A servo motor's encoder cover must seal to IP67 against the flat face of the rear bracket, 50,000 times a year, at about 100 °C and with some oil about. Seen from the motor's rear and measured from the shaft's axis, the cover's rim is 37.5 mm square with a 33 mm bore, cut away at all four corners for screw heads by 2.9 mm radii centred at (±15.9, ±15.9) mm, two opposite cut-outs, the upper left and the lower right, running on along the sides to about 11 mm from the axis; four 3.6 mm steel sleeves cross the joint at (±10.5, ±16) mm and run on through the cover to its lid; they leave 1.5 mm for this seal and the lid's, nominally 0.75 mm each. Round the same screw heads the bracket's face is sunk by 0.8 mm, 6.8 mm across. The rim also has blind holes, 2.4 mm across and 9 mm deep, at (±16.3, ±9.6) mm, and the seal must stay on the cover while that is fitted.

Metal fixes the sum of the two gaps, and the cover floats between its two seals, so the squeeze is nominal: 1 mm closed to 0.75 mm is 25 %. A stiffer seal under the lid would press this one thinner. Nitrile withstands the oil; 100 °C is its limit, which I accept for a static joint.

The outline follows the cover's rim, so that no free rubber stands past it or into the bore. That leaves narrow webs, about 0.7 mm between a sleeve hole and a screw-head cut-out and 0.8 mm between a sleeve hole and the bore. Of the 0.7 mm only 0.2 mm rests on the bracket, whose sunk seats reach 0.5 mm further than the cut-outs; I count that web as leaking, so the 0.8 mm one must seal alone. Seats 6 mm across, enough for the 5.5 mm screw heads, would leave 0.6 mm. A loose ring this slender would slip during fitting. Four studs, 2.6 mm across at their root and 2 mm high, are therefore pressed into the rim's blind holes. Studs of 2.3 mm, 0.1 mm under size, would stop it slipping sideways but not grip, and the gasket could drop off unless the cover's rim faced up. At 0.2 mm over the holes they grip, and hold it whichever way the rim faces; their taper leaves 2.25 mm at the tip, so that they still enter.

Studs and sheet come out of one shut compression mould, which a die-cut gasket could not match. The studs taper by 5° to leave the mould easily. The narrow webs are where a leak is most likely.

The part in build123d (millimetres):

```python
"""Cover gasket. z = 0 lies on the bracket; z points to the motor's rear, y up."""

import math
from build123d import *

BOLT_CIRCLE = 45
BOLT_AT = BOLT_CIRCLE / 2 * math.cos(math.radians(45))
GASKET_T = 1
GASKET_STUD_D, GASKET_STUD_H = 2.6, 2  # at the root 0.2 over the cover's holes, to grip
COVER_L = 19.6
COVER_W = 37.8  # at its rear
COVER_FOOT_R = 1.5
COVER_DRAFT = 0.5
COVER_BORE = 33
COVER_NOTCH_R = 2.9
COVER_NOTCH_LOW = 11.2  # two notches run further along the sides
COVER_NOTCH_LIP = 0.5
COVER_SCREW_AT = (10.5, 16)
SLEEVE_D = 3.6
COVER_CORE_AT = (16.3, 9.6)
STAND = (Align.CENTER, Align.CENTER, Align.MIN)


def slope(degrees):
    return math.tan(math.radians(degrees))


def polar(radius, angle):
    return radius * math.cos(math.radians(angle)), radius * math.sin(math.radians(angle))


def four(x, y):
    return [(x, y), (-x, y), (-x, -y), (x, -y)]


def notch_sketch(grow=0):
    """Room for the heads of the bracket screws, at all four corners."""
    r, far = COVER_NOTCH_R + grow, COVER_W / 2 + 1
    lip = BOLT_AT - math.sqrt(COVER_NOTCH_R**2 - (COVER_W / 2 - COVER_NOTCH_LIP - BOLT_AT) ** 2) - grow
    with BuildSketch() as notches:
        with PolarLocations(0, 4):
            with Locations((BOLT_AT, BOLT_AT)):
                Circle(r)
            Polygon((lip, lip), (far, lip), (far, far), (lip, far), align=None)
        with PolarLocations(0, 2):
            inner = polar(r, -60)
            Polygon((-BOLT_AT + inner[0], BOLT_AT + inner[1]), (-far, BOLT_AT), (-far, COVER_NOTCH_LOW - 0.5 - grow), align=None)
    return notches.sketch


notches, front = notch_sketch(), COVER_W - 2 * COVER_L * slope(COVER_DRAFT)
with BuildPart() as gasket:
    with BuildSketch():
        RectangleRounded(front, front, COVER_FOOT_R)
        add(notches, mode=Mode.SUBTRACT)
        Circle(COVER_BORE / 2, mode=Mode.SUBTRACT)
        with Locations(*four(*COVER_SCREW_AT)):
            Circle(SLEEVE_D / 2, mode=Mode.SUBTRACT)
    extrude(amount=GASKET_T)
    with Locations(*[(*place, GASKET_T) for place in four(*COVER_CORE_AT)]):
        Cone(GASKET_STUD_D / 2, GASKET_STUD_D / 2 - GASKET_STUD_H * slope(5), GASKET_STUD_H, align=STAND)

result = gasket.part
```
